A plastic tool holder has to come off a robot wrist by hand and return at the same roll angle within 0.5°. This spigot carries the holder and plugs into a sleeve on the wrist. Datum: the holder's seating face, distances toward the arm.

- Sleeve: mouth 47.4 mm across from 4.6 mm to a shoulder at 12.5 mm, then a 42 mm bore. Screw heads inside it begin at 34 mm.
- A 6 mm clamp screw from below ends at 17.2 mm radius, at 18.2 mm. It must also stop the spigot sliding out.
- A 4 mm dog from above ends at 18.1 mm radius, at 27.8 mm.
- Holder: disc 8.5 mm thick with four holes on a 38 mm circle at 45°, two of which take M4 × 16 screws; a central recess 10.4 × 3 mm; a hole 3.4 × 3.5 mm, 12 mm below the axis, for a 3 × 8 mm dowel.
- Load: 100 N downward, 54.5 mm ahead of the datum.
- 20 a year, mass below 120 g.

A close fit, a fixed depth and a repeatable angle call for a turned metal spigot. In 6061-T6 it weighs about 101 g; hard anodising guards the sliding faces.

The 47 mm nose ends at 12.5 mm and seats on the sleeve's shoulder. Behind it the shank is 41.85 mm across, 0.15 mm under its bore, and stops at 33.5 mm, 0.5 mm before the screw heads.

A turned groove 6.5 mm wide, with its floor at 17.2 mm radius, takes the clamp screw; its side walls stop the spigot sliding out. Each keyway is fitted to the sleeve's own screw: the dog is measured before milling, and the keyway, once anodised, is 0.05 mm wider. At 18.1 mm radius that play is 0.16°. A fixed width of 4.05 mm would suit only a dog of exactly 4 mm: ISO 4028 lets the dog of an M6 set screw measure as little as 3.7 mm; the play would then be 0.35 mm, or 1.1°, which misses the 0.5° by 0.6°. The measured size is entered in the program as DOG_D; at the nominal 4 mm the keyway comes out 4.05 mm wide. Spigot and screw stay a pair: a spare screw's dog may be no thicker than the first, and at most 0.1 mm thinner, which gives 0.47°.

The M4 threads are 9 mm deep, and the screws use 7.5. Their drill stops at 11 mm, inside the nose. A pilot of 10 × 2.5 mm centres the holder, and the dowel is pressed into a 2.98 mm hole. A 25 mm pocket from the back saves 26 g.

CAD program (FreeCAD, mm):

```python
"""Swivel."""

import math
import FreeCAD as App
import Part
from FreeCAD import Vector

BOLT_CIRCLE = 38
BOLT_D = 4
PILOT_D = 10
PILOT_L = 2.5
END_PLAY = 0.5
DOWEL_D = 3
DOWEL_IN = 5
DOWEL_R = 12
DOWEL_TIGHT = 0.02
NOSE_D = 47
SLEEVE_D = 57
EDGE = 0.5
SIDE_D = 6
CLAMP_X = 18.2
CLAMP_GAP = 0.7
SIDE_L = 12
HEAD_END = 12.5
SHANK_D, SHANK_END, SHANK_PLAY, POCKET_D, POCKET_X = 42, 33.5, 0.15, 25, 14  # the hard coat takes 0.05 of the play
TRACK_W, TRACK_D = SIDE_D + 0.5, SLEEVE_D + 2 * (CLAMP_GAP - SIDE_L)
DOG_D = 4  # nominal; enter the size measured on the sleeve's own screw before the keyway is milled
KEYWAY_W = DOG_D + 0.05  # once anodised
KEYWAY_L = 8.5
KEYWAY_R = 17.5
TAP_DEPTH, TAP_DRILL, DRILL_DEPTH, REAM_STOCK, REAM_ROOM = 9, 3.3, 11, 0.2, 1

X = Vector(1, 0, 0)


def four_on(circle):
    return [(circle / 2 * math.cos(a), circle / 2 * math.sin(a)) for a in map(math.radians, range(45, 360, 90))]


def arch(width, low, top):
    """Upright flanks under a half-round back."""
    r = width / 2
    left, right = Vector(-r, top - r, 0), Vector(r, top - r, 0)
    flanks = Part.makePolygon([left, Vector(-r, low, 0), Vector(r, low, 0), right])
    back = Part.Arc(right, Vector(0, top, 0), left).toShape()
    return Part.Wire(flanks.Edges + [back])


def swivel_outline():
    """(x, radius) from the pilot's end to the shank's end, without the track."""
    pilot, nose, shank = PILOT_D / 2, NOSE_D / 2, (SHANK_D - SHANK_PLAY) / 2
    return [(-PILOT_L, pilot - EDGE), (EDGE - PILOT_L, pilot), (0, pilot), (0, nose - EDGE), (EDGE, nose), (HEAD_END - EDGE, nose),
            (HEAD_END, nose - EDGE), (HEAD_END, shank), (SHANK_END - EDGE, shank), (SHANK_END, shank - EDGE)]


def keyway(more, x):
    # open towards +Z, in the plane across the axis at x
    turn = App.Rotation(Vector(0, -1, 0), Vector(0, 0, -1), X, "XYZ")
    profile = arch(KEYWAY_W + 2 * more, -SHANK_D, KEYWAY_W / 2 + more - KEYWAY_R)
    return profile.transformed(App.Placement(Vector(x, 0, 0), turn).toMatrix())


points = [(-PILOT_L, 0), (POCKET_X, 0), (POCKET_X, POCKET_D / 2), (SHANK_END, POCKET_D / 2), *swivel_outline()[::-1]]
profile = Part.makePolygon([Vector(x, r, 0) for x, r in points + points[:1]])
swivel = Part.Face(profile).revolve(Vector(0, 0, 0), X, 360)

# the track in which the clamp screw bears
track_start = Vector(CLAMP_X - TRACK_W / 2, 0, 0)
track = Part.makeCylinder(SHANK_D / 2, TRACK_W, track_start, X)
track = track.cut(Part.makeCylinder(TRACK_D / 2, TRACK_W, track_start, X))
swivel = swivel.cut(track)

# the keyway for the set screw's dog, with its lead-in
swivel = swivel.cut(Part.Face(keyway(0, SHANK_END)).extrude(Vector(-KEYWAY_L, 0, 0)))
swivel = swivel.cut(Part.makeLoft([keyway(EDGE, SHANK_END), keyway(0, SHANK_END - EDGE)], True, True))

for y, z in four_on(BOLT_CIRCLE):
    swivel = swivel.cut(Part.makeCylinder(BOLT_D / 2, TAP_DEPTH, Vector(0, y, z), X))
    swivel = swivel.cut(Part.makeCylinder(TAP_DRILL / 2, DRILL_DEPTH, Vector(0, y, z), X))

dowel = Vector(0, 0, -DOWEL_R)
swivel = swivel.cut(Part.makeCylinder((DOWEL_D - DOWEL_TIGHT) / 2, DOWEL_IN + END_PLAY, dowel, X))
swivel = swivel.cut(Part.makeCylinder((DOWEL_D - REAM_STOCK) / 2, DOWEL_IN + END_PLAY + REAM_ROOM, dowel, X))

result = swivel
Part.show(result)
```
